When a rover slides against a stone, its battery must not shift sideways under its straps. The pack weighs 870 g; allow five times its weight, 43 N, on either end. From the pack's middle on the floor, its ends lie at ±57.5 mm. They are 40 mm high, with their lower and upper edges rounded to 9 mm. The 6 mm floor has 3.4 mm holes at ±63 mm, in pairs 13 mm apart, for screws from below. The pack is lifted out often and dropped back by feel. Supply leads run up past its ends and want tying. The side walls stand at ±94 mm, but at one end a circuit board, 5 mm above the floor, reaches in to 73 mm from the pack's middle. We need 20 pieces a year, one for each end of each pack.

Height comes first: the pack's end is flat only above 9 mm, so a low kerb would let the round edge ride up. At 22 mm high the stop bears on more than 11 mm of flat. Its face stands 0.5 mm off the pack, and a 1.6 mm chamfer at the top guides the pack in.

Behind the face the section tapers from a 14 mm foot to 4 mm at the top. The foot gives the screws their lever: 43 N at 15 mm up, over the 9 mm from screws to heel, pulls about 36 N on each. Two 2.9 mm thread-forming screws in 2.3 mm pilots hold that easily.

It is a PETG print, 22 mm long, built standing on its end. The layers then lie along the push, and it can't split between them. A 3 mm eye through the section takes a cable tie for the leads.

CAD program (CadQuery, mm):

```python
"""Pack stop. Its face lies on x = 0 and its foot on y = 0; the eye takes a tie for the leads that pass beside the pack."""

import cadquery as cq

PILOT_D = 2.3
PILOT_L = 9.5
LEAD_IN, TAB_LEAD_IN = 0.4, 0.8
PACK_STOP = (14, 22, 22)
PACK_STOP_EDGE = 4
PACK_STOP_SCREWS, TIE_EYE = (5, 13), (3.5, 13.5, 3)  # from its face, pitch; from its face, height, diameter

foot, height, length = PACK_STOP
section = [
    (0, 0),
    (foot, 0),
    (foot, PACK_STOP_EDGE),
    (PACK_STOP_EDGE, height),
    (2 * TAB_LEAD_IN, height),
    (0, height - 2 * TAB_LEAD_IN),
]
stop = (
    cq.Workplane("XY")
    .polyline(section)
    .close()
    .pushPoints([TIE_EYE[:2]])
    .circle(TIE_EYE[2] / 2)
    .extrude(length / 2, both=True)
)
stop = (
    stop.copyWorkplane(cq.Workplane("XZ", origin=(PACK_STOP_SCREWS[0], 0, 0)))
    .pushPoints([(0, -PACK_STOP_SCREWS[1] / 2), (0, PACK_STOP_SCREWS[1] / 2)])
    .cskHole(PILOT_D, PILOT_D + 2 * LEAD_IN, 90, PILOT_L)
)

result = stop
```
